The blower of a fireplace insert sits in a sheet-steel box, about 5 kg in all, which is pushed against the firebox's front from the room side. Two of these parts, fixed to the firebox, guide the box in and then hold it, one at each end.

Measured from the centreline, the firebox's front face and the hearth:
- the box's end walls have their inner faces at 288 mm, to left and right;
- its rear wall has a window at each end, from 269 mm outward and 27 to 51 mm up;
- an M4 screw comes in sideways through each end wall, 9 mm ahead of the firebox and 39 mm up;
- two spring catches on the firebox snap into the box's rear wall. Their tips stand 30.5 mm ahead of the firebox, 201.5 mm to left and right, and the windows for them begin at 201 mm.

The user kneels and can't see the rear of the box, so it may arrive 5 mm off to one side. The firebox wall is 5 mm mild steel, and warm. 4,000 a year, the same part left and right.

A tapped thread and a guide in one small piece ask for solid metal: 12 mm square bar of mild steel S235, sawn and welded to the firebox. It fills the window's height only by half, so the box finds it easily.

The free end is sawn at a slant. The side next to the box's end wall is 34.8 mm long and the far side 49.2 mm. The slant can steer a box that arrives up to 6 mm off; further off, the inner edge of a window would strike the other lug. The catches set the length: a box more than about 1 mm off would strike one of them with its rear wall. A lug 20 mm shorter would end 1.3 mm short of their tips and steer the box too late. Here even the short side reaches 4.3 mm further out than the catches, so the box is in line before it gets to them. Once home, its end wall has 0.2 mm of play on the lug.

The screw's hole goes right through at 9 mm from the firebox, at mid-height. Turned over, the lug therefore fits the other end. It is tapped M4 in a jig after welding, so that the heat can't spoil the thread or shift its place.

The part in FreeCAD (millimetres):

```python
"""Housing lug. Its mitred end steers the blower housing in; it then carries the housing by a screw.

Drawn for the right end. The origin is on the firebox's front face, 281.8 from the centreline and 39 above the hearth; -Y points into the room.
"""

from math import radians, tan
import FreeCAD as App
import Part
from FreeCAD import Vector

HOUSING_SCREW = (-9, 39)
HOUSING_LUG, HOUSING_LUG_L, HOUSING_MITRE = 12, 42, 50  # even the short side reaches past the catches, 30.5 out

half = HOUSING_LUG / 2
lead = half * tan(radians(HOUSING_MITRE))
outline = Part.makePolygon([
    Vector(half, 0, -half),
    Vector(-half, 0, -half),
    Vector(-half, -HOUSING_LUG_L - lead, -half),
    Vector(half, lead - HOUSING_LUG_L, -half),
    Vector(half, 0, -half),
])
lug = Part.Face(outline).extrude(Vector(0, 0, HOUSING_LUG))
screw_hole = Part.makeCylinder(2, 2 * HOUSING_LUG, Vector(-HOUSING_LUG, HOUSING_SCREW[0], 0), Vector(1, 0, 0))

result = lug.cut(screw_hole)
Part.show(result)
```
